Beside the infeed of a panel line, the operator lays sample boards on a shelf and clamps them against its rear edge. Design the shelf's longest bay.

- Two upright steel arms carry it, with inner faces 1138.7 mm apart. It is welded between them.
- The surface lies about 1 m above the floor and may be up to 475 mm deep.
- Two clamping stops slide to and from the rear edge, 85 and 985 mm from the left arm. Each has an M10 stud with a nut below. The stud's axis moves from 145 to 405 mm before the rear edge.
- A person may lean on mid-span with 500 N.
- Six a year.

One folded sheet gives the surface, the rear edge and the stiffness together. It is laser-cut from 3.04 mm S235 and bent on the brake with an inside radius of one thickness.

The rear edge turns up 40 mm, and boards are clamped against it. The front edge turns down 25 mm, which leaves no raw edge towards the operator.

Two slots, 11 mm wide, guide the M10 studs over their 260 mm. They lie near the arms, where bending is small.

A person leans on the front edge, and the thin sheet hardly brings the rear edge to help. Taken as a simple beam with 500 N in the middle, the front edge with half the sheet's depth sees 142 Nm / 0.71 cm³ = 200 MPa and sags about 4 mm. S235 yields at 235 MPa, so it holds. The welded ends reduce both.

The model, in build123d:

```python
"""Long shelf panel.

x runs from the left arm's inner face, y to the rear and z up from the floor; the back of the rear edge lies at y = -3845.
"""

import math
from build123d import *

SHEET = 3.04
LIGHT = 6.35
CLEAR = {6: 6.6, 8: 9, 10: 11, 12: 13.5, 16: 17.5, 20: 22}  # clearance holes, ISO 273
THROUGH = (-6000, 6000)
SHELF_Z, SHELF_Y, SHELF_ARMS = 1000, (-4310, -3845), (-3250, -2235, -1220, -75)
SHELF = [(SHELF_Y[0], SHELF_Z - 25), (SHELF_Y[0], SHELF_Z), (SHELF_Y[1], SHELF_Z), (SHELF_Y[1], SHELF_Z + 40)]
SHELF_SLOT, SHELF_SLOT_X = (-4250, -3990), (85, 985)
NORMAL = {"X": (1, 0, 0), "Y": (0, 1, 0), "Z": (0, 0, 1)}


def point(axis, uv, level):
    """Across X a sketch reads (y, z), across Y (x, z), across Z (x, y)."""
    u, v = uv
    return {"X": (level, u, v), "Y": (u, level, v), "Z": (u, v, level)}[axis]


def outline(*corners):
    """A polygon; a corner's third number is its radius."""
    with BuildSketch() as sketch:
        Polygon(*[c[:2] for c in corners], align=None)
        for x, y, radius in (c for c in corners if len(c) == 3):
            fillet(sketch.vertices().sort_by_distance((x, y, 0))[0], radius)
    return sketch.sketch


def around(centres, radius):
    """What lies within radius of a line of two points or of a convex polygon; here, a slot."""
    with BuildSketch() as sketch:
        if len(centres) == 2:
            a, b = map(Vector, centres)
            with Locations((a + b) / 2):
                SlotCenterToCenter((b - a).length, 2 * radius, rotation=math.degrees(math.atan2(b.Y - a.Y, b.X - a.X)))
        else:
            Polygon(*centres, align=None)
            offset(amount=radius)
    return sketch.sketch


def prism(axis, sketch, span, mode=Mode.ADD):
    plane = {"X": Plane.YZ, "Y": Plane.XZ, "Z": Plane.XY}[axis]
    low, high = sorted(span)
    extrude(Pos(point(axis, (0, 0), low)) * plane.location * sketch, amount=high - low, dir=NORMAL[axis], mode=mode)


def pocket(axis, sketch, span=THROUGH):
    prism(axis, sketch, span, Mode.SUBTRACT)


def folded(thickness, line, length):
    """Sheet along X, folded at the corners of line (y, z) with a radius of one thickness; the metal lies left of the line."""
    ways = [(Vector(b) - Vector(a)).normalized() for a, b in zip(line, line[1:])]
    near, far = [], []
    for corner, before, after in zip(line, [ways[0], *ways], [*ways, ways[-1]]):
        step = Vector(0, 0, 1).cross(before + after) * (thickness / (1 + before.dot(after)))
        turn = before.cross(after).Z
        radii = [(), ()] if abs(turn) < 1e-9 else [(2 * thickness,), (thickness,)][::1 if turn > 0 else -1]
        near.append((*corner, *radii[0]))
        far.append((corner[0] + step.X, corner[1] + step.Y, *radii[1]))
    prism("X", outline(*near, *far[::-1]), (0, length))


with BuildPart() as part:
    folded(SHEET, SHELF, SHELF_ARMS[3] - SHELF_ARMS[2] - LIGHT)
    for x in SHELF_SLOT_X:
        pocket("Z", around([(x, y) for y in SHELF_SLOT], CLEAR[10] / 2))

result = part.part
```
